- Quarter-turn fastener that ties a contactor's front cover to the lid beneath. A flat screwdriver works it from the front, and it must stay in the cover when that comes off.
- Yearly number: 100,000.
- Datum: the lock's axis at the lid's top face, heights upward.
- Cover: a 6.5 mm recess from 11 down to 9.6 mm, then a 5.3 mm bore. The lock goes in from the front.
- Two sprung pawls on the cover: noses 4 mm apart, from 1.6 to 3.8 mm, about 8 N/mm each. They should hold the lock at both ends of its turn.
- Lid: 2 mm thick, with a 3.7 mm round hole crossed by a 5.7 × 2.4 mm slot. The slot lies at 45° to the line through the pawls.
- Stops under the lid fill two opposite quadrants, from 1.15 mm off each centre line, and allow 90°. The round hole runs on through them.
- Nothing may stand proud of the cover by more than 0.2 mm. Dry cabinet.

Everything below the head has to pass a 5.3 mm bore and still grip under a 3.7 mm hole, so the bolt is 5.1 mm long. Turned across the slot, it reaches 0.7 mm under the lid at each end. It is 2.2 mm wide, to enter the slot and turn between the stops. The 6.2 mm head bears on the recess floor, which leaves 0.25 mm of play under the lid. But nothing keeps it there: the lock can slide forward by 0.25 mm when locked, and by 0.3 mm when open, until its collar meets the pawls. With 0.08 mm of crown beside the driver slot, a head level with the cover's face could stand 0.38 mm proud, 0.18 mm over the limit. So its rim lies 0.3 mm below the face. Slid fully forward, the head stands 0.08 mm proud, which leaves 0.12 mm for the tolerances of lock and cover. The driver slot is 0.6 mm deep.

- **Click:** a 4 mm square is cut into the 5.1 mm barrel. Its rounded corners push each pawl out by (5.1 − 4) / 2 = 0.55 mm, about 4 N, so the lock rests at every quarter turn.
- **Captive:** the barrel's full diameter returns below the square as a collar, and the pawls catch over it.
- **Moulding:** glass-filled polyamide keeps the short bolt ends stiff. The mould parts through the axis. The bolt lies in the parting plane, the 1.1 mm driver slot runs along the pull and the square stands on its corner, so no side cores are needed.

The part in build123d (millimetres):

```python
"""Cover lock. A captive quarter-turn stud: its head bears on the cover, its square clicks between the pawls, and its bolt lies under the lid. The lid's top face is at z = 119."""

from build123d import *

DRAFT = 0.6
PLAY = 0.3
BOTH = (-1, 1)
TOP = 130
COVER_Z = 119
LID_T = 2
LOCK_D = 6.2
LOCK_ANGLE = -45
LOCK_SEAT = 128.6
LOCK_STEM = 3.4
BOLT = (5.1, 2.2, 2.4)
PAWL_Z = 120.6
LOCK_SQUARE = 4


def pm(half, about=0):
    return about - half, about + half


def block(x, y, z, pull="z", r=0):
    """A moulded wall, rib or pocket. It narrows by the draft from the first to the second value along the pull."""
    plane, u, v, span = {"x": (Plane.YZ, y, z, x), "y": (Plane.ZX, z, x, y), "z": (Plane.XY, x, y, z)}[pull]
    root = Face.make_rect(abs(u[1] - u[0]), abs(v[1] - v[0]))
    root = root.fillet_2d(r, root.vertices()) if r else root
    solid = Solid.extrude_taper(root, (0, 0, abs(span[1] - span[0])), DRAFT)
    place = Location((sum(u) / 2, sum(v) / 2, span[0]), (0 if span[1] > span[0] else 180, 0, 0))
    return plane.location * place * solid


head, barrel, stem, collar = LOCK_D / 2, BOLT[0] / 2, LOCK_STEM / 2, PAWL_Z - PLAY
under = COVER_Z - LID_T - 0.25
with BuildPart() as lock:
    with BuildSketch(Plane.XZ):
        Polygon((0, under - BOLT[2]), (stem, under - BOLT[2] + 0.05), (stem, COVER_Z + 0.2), (barrel, collar - 0.4),
                (barrel, LOCK_SEAT), (head, LOCK_SEAT + 0.03), (head, TOP - PLAY), (0, TOP - PLAY + 0.1), align=None)  # head sunk by the lock's forward play
    revolve(axis=Axis.Z)
    with BuildSketch(Plane.XY.offset(collar)):  # square
        Circle(LOCK_D)
        Rectangle(LOCK_SQUARE, LOCK_SQUARE, rotation=-LOCK_ANGLE, mode=Mode.SUBTRACT)
    extrude(amount=2.8, mode=Mode.SUBTRACT)
    with BuildSketch(Plane.XY.offset(under)):  # bolt
        Circle(barrel)
        Rectangle(LOCK_D, BOLT[1], mode=Mode.INTERSECT)
    extrude(amount=-BOLT[2])
    for s in BOTH:
        add(block(pm(0.55), (s * (head + 0.2), 0), (TOP - 0.9, TOP + 1), "y"), mode=Mode.SUBTRACT)

result = lock.part
```
